Each of the two syringes in a bench pump is held down by a sprung plate on an upright post that the user lifts and swings aside, which makes 1,600 posts a year. The post slides and turns in a 6 mm bore through a block 32 mm high, and passes through a 6.5 mm hole in the 1.5 mm deck under it and through an O-ring that keeps spills and 70% ethanol out of the case; on top it carries a 3 mm plate with a 5 mm hole and a knob with a 5 mm bore 8.5 mm deep. Below, an M3 screw reaching 5.5 mm into it holds a spring sleeve that must meet the deck after 28 mm of lift from the plate's rest on the block, and the spring pulls down with up to 29 N while the plate presses on a barrel 18.5 mm to one side.

Length comes first: 33.5 mm of block and deck plus 28 mm of lift puts the lower end 61.5 mm below the plate.

The post is turned from stainless 303 and ground to 5.95 mm along that whole length. It slides and turns in the 6 mm bore with 0.05 mm of play, and the smooth surface spares the O-ring, which rubs on it at every lift. A plain round post lets the clamp swing to any angle.

At the top it steps down to a 5.04 mm spigot, 11 mm long. The plate is pressed onto the first 3 mm and rests on the shoulder, and the knob takes the other 8 mm. The off-centre barrel bends the post most severely at this spigot: 29 × 18.5 / 12.6 = 43 MPa, which is low for this steel.

The lower end has an M3 thread 7.5 mm deep, so the sleeve's screw clamps before it runs out of thread. A 0.5 mm chamfer there leads the post through the O-ring.

The part in FreeCAD (millimetres):

```python
"""Clamp post. Slides and turns in the block; plate and knob are pressed home on its spigot."""

import FreeCAD as App
import Part
from FreeCAD import Vector

PITCH = {3: 0.5, 4: 0.7, 5: 0.8, 6: 1, 8: 1}
PLAY = 0.05
TIGHT = 0.04
DECK_Z = 90
SHEET = 1.5
AXIS_Z = 101
BLOCK_FOOT = DECK_Z - AXIS_Z
SEAT_TOP = 21
POST_D = 6
LIFT = 28
POST_TAP = 7.5
POST_L = SEAT_TOP - BLOCK_FOOT + SHEET + LIFT
CLAMP_T = 3
SPIGOT_D = 5
SPIGOT_L = 8


def drill(shape, places, normal, d, depth):
    """Holes that go in from a face with this outward normal."""
    for p in places:
        shape = shape.cut(Part.makeCylinder(d / 2, depth, p, normal * -1))
    return shape


def tap(shape, places, normal, d, depth):
    shape = drill(shape, places, normal, d, depth)
    return drill(shape, places, normal, d - PITCH[d], depth + 3 * PITCH[d])


def turned(profile):
    """A piece revolved about z from (radius, z) corners."""
    points = [Vector(x, 0, z) for x, z in profile]
    face = Part.Face(Part.makePolygon(points + points[:1]))
    return face.revolve(Vector(0, 0, 0), Vector(0, 0, 1), 360)


r, spigot, top = (POST_D - PLAY) / 2, (SPIGOT_D + TIGHT) / 2, CLAMP_T + SPIGOT_L
post = turned([(0, -POST_L), (r - 0.5, -POST_L), (r, 0.5 - POST_L), (r, 0), (spigot, 0), (spigot, top - 0.3), (spigot - 0.3, top), (0, top)])
post = tap(post, [Vector(0, 0, -POST_L)], Vector(0, 0, -1), 3, POST_TAP)

result = post
Part.show(result)
```
